This cap closes one end of a toy controller and lets four sensor cables through; 100,000 are needed a year. Take the datum where the end plane of the face shell meets the outer face and the middle line: x outward, y across, z up from the face. The shell is a channel 70 mm wide at its top edge, z 19, with its lower corners rounded to 8 mm; the cap continues it to x 8, flush with the battery shell above, whose rim lies at z 19. Two pegs of 1.9 mm stand on the face shell at x -3.2, y ±30.6, from z 16.8 to 18.8. Four sockets open at x 6, y ±6.8 and ±20.4. Each plug is 9.65 mm wide and spans z 6.4 to 13.0, and its latch reaches down to z 3.6. The main board ends at y ±27.8. The sockets take the plugs' push; the cap sees knocks and fingers indoors.

Four openings, a flush outside and no load to speak of make this a thin ABS moulding. The wall is 1.5 mm; at the end its inside leans with the mould's draft, so that it thickens to 1.7 mm toward the face and leaves 0.3 to 0.5 mm to the socket mouths.

Each window is 10.4 mm wide, so a plug has nearly 0.4 mm a side, and runs from z 3.1 to 13.6 to let the latch through as well. Bars 3.2 mm wide remain between windows. The windows taper by 1 degree inward, so that a slide can form them from outside.

Screws would cost time and room. Instead two ears reach back over the face shell's pegs with 2.0 mm holes. They are 2.2 mm thick and end at z 19, level with the cap's top edge, which the battery shell's rim holds down when the controller is closed. Short walls outside y ±27.8 carry the ears clear of the main board; their edges lean 3 degrees where the mould's steel shuts against steel.

CAD program (CadQuery, mm):

```python
"""Input cap. The origin is the middle of the controller's face: the brief's x 0 lies at x = 47.5 here; y and z are the same."""

import math
import cadquery as cq

DRAFT = 0.6
SLOPE = math.tan(math.radians(DRAFT))
SEAM = 0.1
SOCKET_H = 13.2
FACE_X, END_X, SIDE_Y, CORNER_R, SHELL_WALL = 47.5, 55.5, 35, 8, 1.5
SEAM_Z = 19
CAP_PEGS, CAP_EAR_Z, CAP_PEG_D = (44.3, 30.6), 16.8, 2
INPUT_YS = (-20.4, -6.8, 6.8, 20.4)
BOARD_Y = 27.8
BOARD_Z = 15.2
SIDES = (-1, 1)  # toward -y and +y


def rect(width, height, radius=0):
    sketch = cq.Sketch().rect(width, height)
    return sketch.vertices().fillet(radius) if radius else sketch


def drafted(x0, x1, y0, y1, z0, z1, angle=DRAFT, radius=0):
    """A rectangle drawn from z0 to z1, narrowing toward z1."""
    return (
        cq.Workplane("XY", origin=((x0 + x1) / 2, (y0 + y1) / 2, z0))
        .placeSketch(rect(abs(x1 - x0), abs(y1 - y0), radius))
        .extrude(z1 - z0, taper=angle)
    )


def channel(inset, x0, x1, top=SEAM_Z):
    """The face and its two round-cornered sides as a solid from x0 to x1, inset from the outside."""
    low, high = (SIDE_Y - inset + (z - SEAM_Z) * SLOPE for z in (inset, top))
    return (
        cq.Workplane("YZ", origin=(x0, 0, 0))
        .polyline([(-low, inset), (low, inset), (high, top), (-high, top)])
        .close()
        .extrude(x1 - x0)
        .edges("|X")
        .edges("<Z")
        .fillet(CORNER_R - inset)
    )


def port_windows(ys):
    """The openings for the plugs in an end cap on +x."""
    low, high = BOARD_Z - (SOCKET_H - 1.1), BOARD_Z - 1.6
    return (
        cq.Workplane("YZ", origin=(END_X, 0, 0))
        .pushPoints([(y, (low + high) / 2) for y in ys])
        .placeSketch(rect(2 * 5.2, high - low, 0.5))
        .extrude(-(SHELL_WALL + 0.3), taper=1)
    )


def cap_flange(side):
    """The room of a wall that carries one of an end cap's ears; its edge leans 3 degrees, for the steel that shuts there."""
    wall = drafted(0, FACE_X + SHELL_WALL + 0.2, -2 * SIDE_Y, 2 * SIDE_Y, 0, SEAM_Z)
    return wall.intersect(
        drafted(-END_X, 2 * END_X, side * BOARD_Y, side * 3 * SIDE_Y, 0, SEAM_Z, angle=3)
    )


ports = INPUT_YS

x0 = FACE_X + SEAM / 2
part = channel(0, x0, END_X).intersect(
    drafted(x0, END_X + 1, -SIDE_Y - 1, SIDE_Y + 1, SEAM_Z, 0)
)

room = channel(SHELL_WALL, x0, END_X).intersect(
    drafted(0, END_X - SHELL_WALL, -SIDE_Y, SIDE_Y, SEAM_Z, 0)
)
for side in SIDES:
    room = room.cut(cap_flange(side))
part = part.cut(room)

for side in SIDES:
    ear = drafted(
        CAP_PEGS[0] - 2.4,
        x0 + 1,
        side * (CAP_PEGS[1] - 2),
        side * (CAP_PEGS[1] + 2.4),
        CAP_EAR_Z,
        SEAM_Z,
        radius=0.8,
    )
    peg_hole = (
        cq.Workplane("XY", origin=(CAP_PEGS[0], side * CAP_PEGS[1], CAP_EAR_Z))
        .circle(CAP_PEG_D / 2)
        .extrude(SEAM_Z - CAP_EAR_Z)
    )
    part = part.union(ear).cut(peg_hole)

result = part.cut(port_windows(ports))
```
